A mobile robot's fuses, contactor, computer and control board should be wired on the bench and lowered into the hull as one unit. From the hull's centre, two steel ledges run across at x = 140 to 165 mm, ahead and behind, with M5 nuts at x ±154, y ±180. Rails stand at y ±195, the battery at x -171 and a sloping wall at x 222. Nine cased units weigh 2 kg together. Their cases measure 84 x 34, 40 x 20 (two), 64 x 54, 100 x 56, 100 x 24, 120 x 96, 100 x 66 and 100 x 23 mm, each with a 3 mm thick ear for an M4 screw 6 mm beyond both ends. A 160 x 110 mm circuit board stands on six M3 standoffs at x 0 and ±75, y ±50 from its middle. Allow shocks of 5 g; 30 trays a year.

Bench wiring calls for one flat plate with every fastening reached from above. So the holes are tapped in the plate itself, and that sets its thickness. An M4 x 8 screw leaves 5 mm below a 3 mm ear, and the plate is 5 mm thick. The standoffs' 5 mm studs fit it too.

Strength asks for far less. Some 200 N at 5 g, the plate's own weight included, over the 280 mm between ledges gives 7 N m, or 4.4 MPa. Aluminium therefore does, and weighs about 2 kg where steel would weigh nearly 6.

The plate is laser-cut to 386 x 380 mm with 6 mm corners. It clears the rails by 5 mm, the battery by 6 and the sloping wall by about 1. Its front edge overhangs the ledge by 56 mm to make room for all units. Four 5.5 mm holes take the M5 screws. There are 18 M4 threads for the ears and six M3 for the board.

CAD program (build123d, mm):

```python
"""Equipment tray. x runs forward and y to the left from the hull's centre, z up from the ground; the ledges' tops lie at z = 267."""

import math
from build123d import *

BOTH = (1, -1)
HANGING = (Align.CENTER, Align.CENTER, Align.MAX)
CLEAR = {3: 3.4, 4: 4.5, 5: 5.5, 6: 6.6, 8: 9, 10: 11}  # clearance holes
SKIN = 2
PLATE = 6
FLOOR_Z = 125
PAN_Z = FLOOR_Z + SKIN
BULKHEAD_X = 140
BULKHEAD_FLANGE = 25
TRAY_Z = 267
TRAY_T = 5
TRAY_X, TRAY_HALF, TRAY_TOP = (-BULKHEAD_X - BULKHEAD_FLANGE, 221), 190, TRAY_Z + TRAY_T
TRAY_SCREWS = [Pos(a * 154, b * 180, TRAY_TOP) for a in BOTH for b in BOTH]
HEAT_PLATES = [Pos(340, s * 107, PAN_Z) for s in BOTH]
EAR_T, EAR_L = 3, 12
UNITS = {  # place, and length, width and height of the case between its two ears
    "Traction controller": ([plate * Pos(-66, 0, PLATE) for plate in HEAT_PLATES], (150, 92, 46)),
    "Brush controller": ([HEAT_PLATES[0] * Pos(94, 0, PLATE)], (104, 66, 42)),
    "Converter": ([HEAT_PLATES[1] * Pos(94, 0, PLATE)], (104, 66, 34)),
    "Main fuse": ([Pos(-84, -130, TRAY_TOP)], (84, 34, 24)),
    "Charge fuse": ([Pos(-70, -92, TRAY_TOP)], (40, 20, 14)),
    "Converter fuse": ([Pos(10, -86, TRAY_TOP)], (40, 20, 14)),
    "Contactor": ([Pos(18, -130, TRAY_TOP)], (64, 54, 30)),
    "Fuse box": ([Pos(180, -120, TRAY_TOP) * Rot(0, 0, 90)], (100, 56, 24)),
    "Busbar": ([Pos(110, -22, TRAY_TOP) * Rot(0, 0, 90)], (100, 24, 16)),
    "Computer": ([Pos(-62, 118, TRAY_TOP)], (120, 96, 36)),
    "Modem": ([Pos(-62, 12, TRAY_TOP)], (100, 66, 26)),
    "Safety relay": ([Pos(-70, -38, TRAY_TOP)], (100, 23, 44))}
BOARD_AT = Pos(140, 98, TRAY_TOP)
BOARD_HOLES = [(x, s * 50) for x in (-75, 0, 75) for s in BOTH]


def ears(size):
    return [Pos(s * (size[0] + EAR_L) / 2, 0, EAR_T) for s in BOTH]


def unit_screws(*names):
    return [place * ear for name in names for place in UNITS[name][0] for ear in ears(UNITS[name][1])]


ON_TRAY = list(UNITS)[3:]


def rounded(points):
    """A face through corners (x, y) or (x, y, radius)."""
    corners = []
    for before, here, after in zip(points[-1:] + points[:-1], points, points[1:] + points[:1]):
        p, r = Vector(*here[:2]), here[2] if len(here) > 2 else 0
        u, v = (Vector(*before[:2]) - p).normalized(), (Vector(*after[:2]) - p).normalized()
        half = math.acos(max(-1, min(1, u.dot(v)))) / 2
        corners.append((p + u * r / math.tan(half), p + (u + v).normalized() * (r / math.sin(half) - r), p + v * r / math.tan(half)) if r else (p,))
    edges = []
    for here, after in zip(corners, corners[1:] + corners[:1]):
        if len(here) == 3:
            edges.append(Edge.make_three_point_arc(*here))
        if (after[0] - here[-1]).length > 1e-6:
            edges.append(Edge.make_line(here[-1], after[0]))
    face = Face(Wire(edges))
    return face if face.normal_at().Z > 0 else -face


def drill(places, d, depth):
    """Holes that go down from each place; one at a screw's own diameter is tapped."""
    with Locations(*places):
        Cylinder(d / 2, depth, align=HANGING, mode=Mode.SUBTRACT)


with BuildPart() as tray:
    with BuildSketch(Plane.XY.offset(TRAY_Z)):
        add(rounded([(x, y, 6) for x, y in ((TRAY_X[0], -TRAY_HALF), (TRAY_X[1], -TRAY_HALF), (TRAY_X[1], TRAY_HALF), (TRAY_X[0], TRAY_HALF))]))
    extrude(amount=TRAY_T)
    drill(TRAY_SCREWS, CLEAR[5], TRAY_T)
    drill(unit_screws(*ON_TRAY), 4, EAR_T + TRAY_T)
    drill([BOARD_AT * Pos(*hole) for hole in BOARD_HOLES], 3, TRAY_T)

result = tray.part
```
